- Outer body of a network socket: takes an RJ45 plug in front, clips into a panel and holds a wiring insert.
- Datum: middle of its lower front edge; y rearward, z up; mm.
- Panel: 1.5 sheet, front at y 8.1, opening 14.8 wide, 19.3 to 20 high; finger release, 20 N at most.
- Plug: port 11.9 x 6.8 from z 4.1; latch way 6.3 and 4.06 wide; 6.1 from latch shoulder to stop; 50 N pull.
- Eight spring tips, 0.5 wide at 1.02 pitch, rest at y 9.8, z 8.8 and must stay apart; the springs' bends reach forward to y 1.4 and up to z 14.0.
- Insert enters from behind: rails 20.1 across, undersides at z 11.55; barbs 21.9 across, ending at y 29.3, z 13.4; board top z 15.0, solder tails to 15.8, the springs' within x 3.82 of the middle and the blades' beyond 5.67. Its terminal block has an end plate 11.9 wide, front at y 11.4, z 1.15 to 11.6; its board has a tongue 12 wide that reaches y 10.3.
- Fingers press on the top with about 100 N during wiring.
- A pull of 50 N on the cable draws the insert rearward.
- V-0 plastic; two side movements at most in the tool; 1,000,000 a year.

PC-ABS V0 suits a body that must flex at the latch and resist fire. It is moulded along the plug's way, so port and rear room come from opposite cores; the two permitted slides shape the latch and the barb windows.

The nose widens from 14.5 to 14.64 at the panel. A fixed hook 2 deep takes the lower edge. The 0.9 thick latch leans down 0.75 towards its tip to enter a 19.3 opening, and its ridge rises to z 20.35 to hold in a 20 one. About 8 N at the tip releases it.

Catch shoulders end at y 1.5 and the plug stops at 7.6. Behind that, comb slots of 0.65 separate the spring tips.

Lips 0.9 wide carry the insert's rails. The barbs overlap the cheeks by 0.65, so two slots, open at the rear, free the cheeks to spring. A 50 N pull on the cable bears on two window edges, each 0.65 x 1.6, at about 24 MPa; PC-ABS yields at about 55. Ribs under the top plate end 0.2 to 0.4 above the board and, once the plate gives, pass the fingers' push into it.

CAD program (CadQuery, mm):

```python
"""Housing."""

import cadquery as cq
from math import cos, radians, sin, sqrt, tan

DRAFT = 0.5
WALL = 1.2
EDGE_R = 0.15
PLAY = 0.1
NOSE_W, NOSE_H, NOSE_L = 14.5, 16, 12.6
PANEL_FRONT, PANEL_BACK = 8.1, 9.8
STOP_TAB_X, STOP_TAB_H = 9.5, 1.3
HOOK_W, HOOK_H = 10, 2  # fixed hook under the nose
LATCH_W, LATCH_FRONT, LATCH_HEEL, LATCH_BACK, LATCH_TOP = 12.6, 5.4, 16, 17.5, 19.7
LATCH_T, LATCH_TIP_Z, LATCH_TIP_R, LATCH_ROOT_R = 0.9, 18.05, 0.5, 0.7
RIDGE_W, RIDGE_TOP, RIDGE_LAND, RIDGE_CROWN = 11, 20.35, 0.3, 0.1
PORT_W, PORT_H, PORT_Z, PORT_LEAD = 11.9, 6.8, 4.1, 0.2
KEY_W, KEY_Z, NOTCH_W, NOTCH_Z, FLOOR_Z = 6.3, 2.25, 4.06, 0.5, 0.95
CATCH_Y = 1.5
PITCH = 1.02
PLUG_STOP = CATCH_Y + 6.1
COMB_BACK, COMB_SLOT, COMB_H, COMB_SLOPE, ARCH_Z = 10.1, 0.65, 0.9, 14, 6.6
POCKET_TOP = 3.4  # the ledges are undercut behind the catch
CHANNEL_W, CHAMBER_W, RECESS_W = 8.6, 11.8, 12.3
BODY_W, BODY_Z, BODY_TOP, BODY_BACK = 23.2, 10, 18.2, 32
SHOULDER_TOP, SHELF_Y, STEP_Y = 17.3, 12.1, 16.4
WEB_Y, GUSSET = 11.3, 1.5
ROOM_W, ROOM_TOP = 20.3, 16.9
SLOT_Y, SLOT_W, SLOT_REAR_W, SLOT_R = 17, 1.3, 1.7, 0.5
WINDOW_Z, WINDOW_TOP = 13, 15.2
GAP_BACK, WINDOW_FRONT, WINDOW_BACK, BARB_Z = 14, 25.4, 29.5, 13.4
LIP, LIP_TOP = 0.9, 11.5  # lips that carry the terminal block's rails
RIB_X, RIB_W = 4.7, 1.2  # ribs that lead the fingers' push into the board
BOARD_Z = 14.2
BOARD_T = 0.8
CARRIER_T = 1.9
SPRING_T = 0.4
SPRING_R = 1.4
SPRING_NOSE_Y = 3
SPRING_NOSE_Z = 12.4
SPRING_SLOPE = 16
SPRING_ARM = 7.5
BARB_W = 1.6
PIN_XS = [(pin - 4.5) * PITCH for pin in range(1, 9)]
BOARD_TOP = BOARD_Z + BOARD_T
CARRIER_Z = BOARD_Z - CARRIER_T
LATCH_ROOT_Z = LATCH_TOP - LATCH_T - (LATCH_TOP - LATCH_T - LATCH_TIP_Z) * (STEP_Y - LATCH_HEEL) / (STEP_Y - LATCH_FRONT)
WINDOW_H = BARB_W + 5 * PLAY
SPRING_TIP = (
    SPRING_NOSE_Y + SPRING_ARM * cos(radians(SPRING_SLOPE)) - (SPRING_R + SPRING_T / 2) * sin(radians(SPRING_SLOPE)),
    SPRING_NOSE_Z - SPRING_ARM * sin(radians(SPRING_SLOPE)) - (SPRING_R + SPRING_T / 2) * cos(radians(SPRING_SLOPE)),
)  # y, z: it bears on the comb


def lean(length):
    return length * tan(radians(DRAFT))


def cheek(y):
    """Half the width between the cheeks, which opens to the rear."""
    return ROOM_W / 2 + lean(y - NOSE_L)


def drafted(x0, x1, z0, z1, start, end, widen=True):
    """A block from y = start, where it has the given sides, to y = end, with draft on its walls."""
    if widen:
        grow = lean(abs(end - start))
        x0, x1, z0, z1 = x0 - grow, x1 + grow, z0 - grow, z1 + grow
        start, end = end, start
    return (
        cq.Workplane("XZ", origin=((x0 + x1) / 2, start, (z0 + z1) / 2))
        .rect(x1 - x0, z1 - z0)
        .extrude(start - end, taper=DRAFT)
    )


def centred(width, z0, z1, start, end, widen=True):
    return drafted(-width / 2, width / 2, z0, z1, start, end, widen)


def prism(profile, width):
    """A profile (y, z) extruded to both sides."""
    return cq.Workplane("YZ").polyline(profile).close().extrude(width / 2, both=True)


def splayed(profile, front, back):
    """A profile (y, z) between sides that lean; front and back are half the width at its ends."""
    y0, y1 = min(y for y, z in profile), max(y for y, z in profile)
    plan = (
        cq.Workplane("XY")
        .polyline([(-front, y0), (front, y0), (back, y1), (-back, y1)])
        .close()
        .extrude(BODY_W)
    )
    return prism(profile, 2 * (max(front, back) + WALL)).intersect(plan)


def inner_room():
    """All that is hollowed out of the housing from behind."""
    floor, ceiling = FLOOR_Z - lean(COMB_BACK - CATCH_Y), BOARD_TOP + 2 * PLAY

    # pocket behind the plug's catch
    room = splayed(
        [(CATCH_Y, FLOOR_Z), (COMB_BACK, floor), (COMB_BACK, POCKET_TOP), (CATCH_Y, KEY_Z)],
        PORT_W / 2 - lean(COMB_BACK - CATCH_Y),
        PORT_W / 2,
    )

    # chamber: it cores out the roof; under it, the channel of the springs
    room = room.union(centred(CHAMBER_W, CARRIER_Z, NOSE_H - WALL, WALL, NOSE_L))
    room = room.union(centred(CHANNEL_W, PORT_Z + PORT_H, CARRIER_Z, WALL, NOSE_L))

    # recess for the block's end plate; its roof leads the board's tongue in and holds it down
    room = room.union(prism(
        [(COMB_BACK, floor), (NOSE_L, floor), (NOSE_L, ceiling), (NOSE_L - WALL, BOARD_TOP), (COMB_BACK, BOARD_TOP)],
        RECESS_W,
    ))

    # comb, which slopes with the springs; its slots have a lead-in
    slope = radians(COMB_SLOPE)
    root = SPRING_TIP[1] - (COMB_BACK - SPRING_TIP[0]) * tan(slope)
    crest, half, lead = root + COMB_H, COMB_SLOT / 2, COMB_SLOT / sqrt(2)
    outline = [(-CHANNEL_W / 2, CARRIER_Z), (-CHANNEL_W / 2, crest)]
    for x in PIN_XS:
        outline += [
            (x - lead, crest), (x - half, crest - lead + half), (x - half, root),
            (x + half, root), (x + half, crest - lead + half), (x + lead, crest),
        ]
    outline += [(CHANNEL_W / 2, crest), (CHANNEL_W / 2, CARRIER_Z)]
    comb = cq.Workplane("XZ", origin=(0, COMB_BACK, 0)).polyline(outline).close().val()
    depth = COMB_BACK - PLUG_STOP
    room = room.union(cq.Workplane(obj=cq.Solid.extrudeLinear(comb, [], cq.Vector(0, -depth, depth * tan(slope)))))

    # between the cheeks, with a lip on each
    bay = (
        centred(ROOM_W, LIP_TOP, NOSE_H, NOSE_L, BODY_BACK)
        .union(centred(ROOM_W - 2 * LIP, BODY_Z - 1, LIP_TOP, NOSE_L, BODY_BACK))
        .cut(centred(LATCH_W + 2 * WALL, ceiling, NOSE_H + WALL, NOSE_L, BODY_BACK, widen=False))
    )
    room = room.union(bay)

    # a wall and a floor box each cheek to the nose
    buttresses = (
        drafted(LATCH_W / 2, LATCH_W / 2 + WALL, 0, NOSE_H, NOSE_L, SLOT_Y, widen=False)
        .union(drafted(LATCH_W / 2, BODY_W / 2, 0, LIP_TOP, NOSE_L, SLOT_Y, widen=False))
        .mirror("YZ", union=True)
    )
    room = room.cut(buttresses)

    # head room of the spring tails
    for front, top in ((SHELF_Y + WALL, SHOULDER_TOP - WALL), (STEP_Y + WALL / 2, ROOM_TOP)):
        room = room.union(centred(2 * RIB_X - RIB_W + 2 * lean(front - SHELF_Y), BOARD_Z, top, front, BODY_BACK))

    # head room of the blade tails
    aisles = drafted(RIB_X + RIB_W / 2, cheek(LATCH_BACK), BOARD_Z, ROOM_TOP, LATCH_BACK, BODY_BACK)
    return room.union(aisles.mirror("YZ", union=True))


def reliefs():
    """All that is taken out of the body from the front."""
    # pocket between shoulder and ledge
    x = NOSE_W / 2 + lean(PANEL_FRONT)
    pocket = (
        cq.Workplane("XY", origin=(0, 0, BODY_Z + WALL))
        .polyline([(x, PANEL_BACK), (BODY_W / 2 + WALL, PANEL_BACK), (BODY_W / 2 + WALL, WEB_Y), (x + GUSSET, WEB_Y)])
        .close()
        .extrude(NOSE_H - BODY_Z - WALL)
    )
    # gap in the cheek's front edge
    narrow = lean(GAP_BACK - WEB_Y)
    gap = (
        cq.Workplane("YZ", origin=(ROOM_W / 2, 0, 0))
        .polyline([(WEB_Y, WINDOW_Z), (GAP_BACK, WINDOW_Z + narrow), (GAP_BACK, WINDOW_TOP - narrow), (WEB_Y, WINDOW_TOP)])
        .close()
        .extrude((BODY_W - ROOM_W) / 2 + WALL)
    )
    # room for the latch to bend
    bend = centred(LATCH_W, NOSE_H + lean(PANEL_FRONT + SHELF_Y - PANEL_BACK), BODY_TOP, SHELF_Y, PANEL_BACK)
    return pocket.union(gap).mirror("YZ", union=True).union(bend)


# shoulders and top plate
body = splayed(
    [
        (PANEL_BACK, BODY_Z), (BODY_BACK, BODY_Z + lean(BODY_BACK - PANEL_BACK)),
        (BODY_BACK, BODY_TOP - lean(BODY_BACK - STEP_Y)), (STEP_Y, BODY_TOP),
        (STEP_Y, SHOULDER_TOP), (PANEL_BACK, SHOULDER_TOP),
    ],
    BODY_W / 2,
    BODY_W / 2 - lean(BODY_BACK - PANEL_BACK),
)
step = cq.Vector(0, STEP_Y, SHOULDER_TOP)
body = (
    body.edges()
    .filter(lambda e: e.Center().y < BODY_BACK - EDGE_R and (e.Center() - step).Length > EDGE_R)
    .fillet(EDGE_R)
)
body = body.cut(reliefs())

# windows in which the block's barbs catch
windows = cq.Workplane("XY").box(BODY_W, WINDOW_BACK - WINDOW_FRONT, WINDOW_H)
body = body.cut(windows.translate((0, (WINDOW_FRONT + WINDOW_BACK) / 2, BARB_Z)))

# slots: they let the cheeks spring over the barbs
front, back = cheek(SLOT_Y), cheek(BODY_BACK)
slots = (
    cq.Workplane("XY", origin=(0, 0, NOSE_H))
    .polyline([(front - SLOT_W, SLOT_Y), (front, SLOT_Y), (back, BODY_BACK), (back - SLOT_REAR_W, BODY_BACK)])
    .close()
    .extrude(BODY_TOP - NOSE_H)
    .edges("|Z").edges("<Y").fillet(SLOT_R)
    .mirror("YZ", union=True)
)
body = body.cut(slots)

tip, root = (LATCH_FRONT, LATCH_TIP_Z + LATCH_T), (LATCH_HEEL, LATCH_ROOT_Z)
leaf = (
    cq.Sketch()
    .polygon([
        tip, (LATCH_FRONT, LATCH_TIP_Z), root, (LATCH_HEEL, ROOM_TOP + PLAY),
        (LATCH_BACK, ROOM_TOP + PLAY), (LATCH_BACK, LATCH_TOP), (STEP_Y, LATCH_TOP), tip,
    ])
    .vertices(cq.selectors.NearestToPointSelector((*tip, 0))).fillet(LATCH_TIP_R)
    .reset()
    .vertices(cq.selectors.NearestToPointSelector((*root, 0))).fillet(LATCH_ROOT_R)
    .reset()
)
latch = (
    cq.Workplane("YZ")
    .placeSketch(leaf)
    .extrude(LATCH_W / 2, taper=DRAFT)
    .faces(">X").edges()
    .filter(lambda e: e.Center().z > LATCH_ROOT_Z)
    .fillet(EDGE_R)
)
ridge = (  # its ramp flattens as the latch stiffens
    cq.Workplane("YZ")
    .moveTo(LATCH_FRONT + EDGE_R, LATCH_ROOT_Z)
    .sagittaArc((PANEL_FRONT - RIDGE_LAND, RIDGE_TOP), RIDGE_CROWN)
    .lineTo(PANEL_FRONT, RIDGE_TOP)
    .lineTo(PANEL_FRONT, LATCH_ROOT_Z)
    .close()
    .extrude(RIDGE_W / 2, taper=DRAFT)
)
latch = latch.union(ridge).mirror("YZ", union=True)

tabs = (
    cq.Workplane("XY", origin=(0, PANEL_BACK, 0))
    .box(2 * STOP_TAB_X, NOSE_L - PANEL_BACK, STOP_TAB_H, centered=(True, False, False))
    .edges("not >Y")
    .fillet(EDGE_R)
)

# nose, widest where the panel begins
housing = (
    centred(NOSE_W, 0, NOSE_H, 0, PANEL_FRONT)
    .edges("not >Y").fillet(EDGE_R)
    .faces(">Y").wires().toPending()
    .extrude(PANEL_FRONT - NOSE_L)
)
# fixed hook
hook = prism(
    [(LATCH_FRONT, 0), (PANEL_FRONT - 2 * RIDGE_LAND, -HOOK_H), (PANEL_FRONT, -HOOK_H), (PANEL_FRONT, 0)],
    HOOK_W,
)
housing = housing.union(hook).union(tabs).union(body).union(latch)

# port, and the way of the plug's nose under the stop
shrink = lean(COMB_BACK - PLUG_STOP)
port = splayed(
    [
        (0, PORT_Z - lean(PLUG_STOP)), (COMB_BACK, PORT_Z + shrink), (COMB_BACK, ARCH_Z),
        (PLUG_STOP, ARCH_Z + shrink), (PLUG_STOP, PORT_Z + PORT_H), (0, PORT_Z + PORT_H + lean(PLUG_STOP)),
    ],
    PORT_W / 2 + lean(PLUG_STOP),
    PORT_W / 2 - shrink,
)
housing = housing.cut(port)
# way of the plug's latch
housing = housing.cut(centred(KEY_W, KEY_Z, PORT_Z + 1, COMB_BACK, 0))
# notch between the catch shoulders
housing = housing.cut(prism([(0, NOTCH_Z), (CATCH_Y, FLOOR_Z), (CATCH_Y, PORT_Z), (0, PORT_Z)], NOTCH_W))

mouth = housing.faces("<Y").val().innerWires()[0]
housing = housing.newObject([e for e in mouth.Edges() if e.Center().z > FLOOR_Z]).chamfer(PORT_LEAD)

result = housing.cut(inner_room())
```
